- Pilots swap this lens filter by hand, sometimes with cold fingers.
- It carries a round glass, 14 mm across and 0.5 mm thick, bonded in from the rear.
- Datum: the camera housing's front face. A 15.2 mm spigot stands 1.2 mm out of it.
- On the spigot are four plastic crush ribs, 1 mm wide. Across opposite ribs they measure 15.5 mm, +0.11/−0.01.
- The spigot's mouth is 12.6 mm; the ring must not narrow the view below that.
- Outside room: 19 mm across.
- Must stay on through vibration and knocks, and throw no glare into the lens.
- Mass counts: it sits on a soft-mounted camera.
- 4,000 a year.

The grip depends on one or two tenths of a millimetre between ring and ribs. The ribs are moulded and vary, so the ring should not. It is turned from 6061 and its seat bored to 15.4 H8, which leaves 0.06 to 0.21 mm of squeeze. Black anodising deals with glare.

The seat is 1.2 mm deep, equal to the spigot. Ahead of it a 14.1 mm step takes the glass with 0.05 mm of bond all round, against a lip with a 13 mm aperture, wider than the spigot's mouth. Once the ring is on, the spigot also stands behind the glass.

Outside it is 17.4 mm across and only 2.5 mm long, which keeps it light but gives fingers little to hold. A straight knurl of 96 flutes helps. Rim and both rear seats are cut in one chucking, so they run true, and the shallow front recess in a second.

The model, in CadQuery:

```python
"""Filter ring."""

import cadquery as cq

BOND = 0.05
CHAMFER = 0.2
SPIGOT_D = 15.4
SPIGOT_L = 1.2
FILTER_D, FILTER_L, FILTER_APERTURE, FILTER_RECESS, GLASS_D, GLASS_T = 17.4, 2.5, 13, 0.5, 14, 0.5
FLUTES, FLUTE_W, FLUTE_DEEP = 96, 0.3, 0.08  # straight knurl over the ring's full length

r, seat, glass, lip = FILTER_D / 2, SPIGOT_D / 2, (GLASS_D + 2 * BOND) / 2, SPIGOT_L + GLASS_T
ring = (
    cq.Workplane("XZ")
    .polyline([(seat + CHAMFER, 0), (r - CHAMFER, 0), (r, CHAMFER), (r, FILTER_L - CHAMFER), (r - CHAMFER, FILTER_L), (seat, FILTER_L), (seat, FILTER_L - FILTER_RECESS),
               (FILTER_APERTURE / 2, FILTER_L - FILTER_RECESS), (FILTER_APERTURE / 2, lip), (glass, lip), (glass, SPIGOT_L), (seat, SPIGOT_L), (seat, CHAMFER)])
    .close()
    .revolve(360, (0, 0, 0), (0, 1, 0))
)
flute = (
    cq.Workplane("XY", origin=(r, 0, 0))
    .polyline([(-FLUTE_DEEP, 0), (FLUTE_DEEP, -FLUTE_W), (FLUTE_DEEP, FLUTE_W)])
    .close()
    .extrude(FILTER_L)
    .val()
)
flutes = [flute.rotate(cq.Vector(0, 0, 0), cq.Vector(0, 0, 1), 360 * i / FLUTES) for i in range(FLUTES)]

result = cq.Workplane(obj=ring.val().cut(*flutes).clean())
```
